A field robot's wheel has a foam-filled tyre, which can't be let down or levered over a rim, so the rim is made in two equal halves that meet at the wheel's middle plane; this is one half, and eighty are needed a year. The tyre's beads are moulded at 198 mm for a 203 mm seat, and are held 96 mm apart, outside to outside, by lips 220 mm across. The hub motor has a body 160 mm across and a flange of 190 mm, whose face lies 4 mm from the middle plane, with six M6 threads, 12 mm deep, on a 176 mm circle. At the ground, 180 mm from the axle, the wheel takes 1.6 kN upward and 1.1 kN sideways, and the motor turns it with up to 70 Nm. Mud, stones and wet.

The side force tilts the wheel with 1.1 kN × 180 mm = 198 Nm. Shared by six screws at 88 mm radius, that is 2 × 198 / (6 × 0.088) = 750 N on the worst one. When the force points outward, it also pulls the wheel off the hub's flange with 1100 / 6 = 183 N a screw, so the worst one takes 933 N, well within an M6.

The half is a body of revolution, so it is turned from thick 6061-T6 tube, which spares boring out the middle. The web, the seat and the lip are all 4 mm thick. Two webs back to back fill the space beside the hub's flange, and one set of M6 × 16 screws clamps both, with 8 mm of thread in the hub.

The 160.2 mm bore centres the half on the hub's body. The seat is 203 mm, so the tyre's bead grips by 5 mm on the diameter. A 3 mm chamfer at the inner end helps each half into the tyre. Powder coating protects it, but the bore and both faces of the web are masked: a coat of 0.06 to 0.1 mm would take 0.12 to 0.2 mm of the bore's 0.2 mm of play, and would creep under the screws' clamping force and let them come loose.

The lip's outer edge on the tyre's side is rounded to a radius of 2 mm, because the sidewall flexes over it at each turn and would be cut by a sharp one. That leaves 6.5 of the lip's 8.5 mm flat against the bead.

CAD program (build123d, mm):

```python
"""Rim half."""

from functools import cache
from build123d import *

CLEAR = {2: 2.4, 2.5: 2.9, 3: 3.4, 4: 4.5, 5: 5.5, 6: 6.6, 8: 9}  # ISO 273
LEAD_IN = 0.5
RIM_D = 203
RIM_LIP = 220
RIM_WIDE = 96
RIM_SKIN = 4
HUB_D = 160
HUB_CIRCLE = 176
FLIP = Rot(180, 0, 0)


def half_section(*corners):
    """The sketch of a turned piece, from corners (diameter, z) or (diameter, z, chamfer)."""
    spots, points = [Vector(c[0] / 2, 0, c[1]) for c in corners], []
    for k, (corner, spot) in enumerate(zip(corners, spots)):
        beside = (spots[k - 1], spots[(k + 1) % len(spots)])
        points += [spot + (other - spot).normalized() * corner[2] for other in beside] if len(corner) > 2 else [spot]
    return Face(Wire.make_polygon(points))


def on_circle(d, z, count, first=0, down=False):
    """Places on a bolt circle; their z points out of the face."""
    return [Rot(0, 0, first + 360 * k / count) * Pos(d / 2, 0, z) * (FLIP if down else Location()) for k in range(count)]


def sink(places, *corners):
    """Cuts a round hollow of that half section at each place."""
    tool = Solid.revolve(half_section(*corners), 360, Axis.Z)
    add([place * tool for place in places], mode=Mode.SUBTRACT)


def drill(places, d, depth, above=0):
    sink(places, (0, above), (d, above), (d, -depth), (0, -depth))


@cache
def make_rim_half():
    """Two of these, back to back, take the foam-filled tyre between them."""
    half, bore = RIM_WIDE / 2, RIM_D - 2 * RIM_SKIN
    with BuildPart() as rim:
        revolve(half_section((RIM_D, 0, 3), (RIM_D, half), (RIM_LIP, half), (RIM_LIP, half + RIM_SKIN, 1),
                             (bore, half + RIM_SKIN, 1), (bore, RIM_SKIN), (HUB_D + 0.2, RIM_SKIN), (HUB_D + 0.2, 0, LEAD_IN)))
        fillet(rim.edges().filter_by(GeomType.CIRCLE).sort_by_distance((RIM_LIP / 2, 0, half))[0], 2)  # the tyre's sidewall flexes over this edge
        drill(on_circle(HUB_CIRCLE, RIM_SKIN, 6), CLEAR[6], RIM_SKIN)
    return rim.part


result = make_rim_half()
```
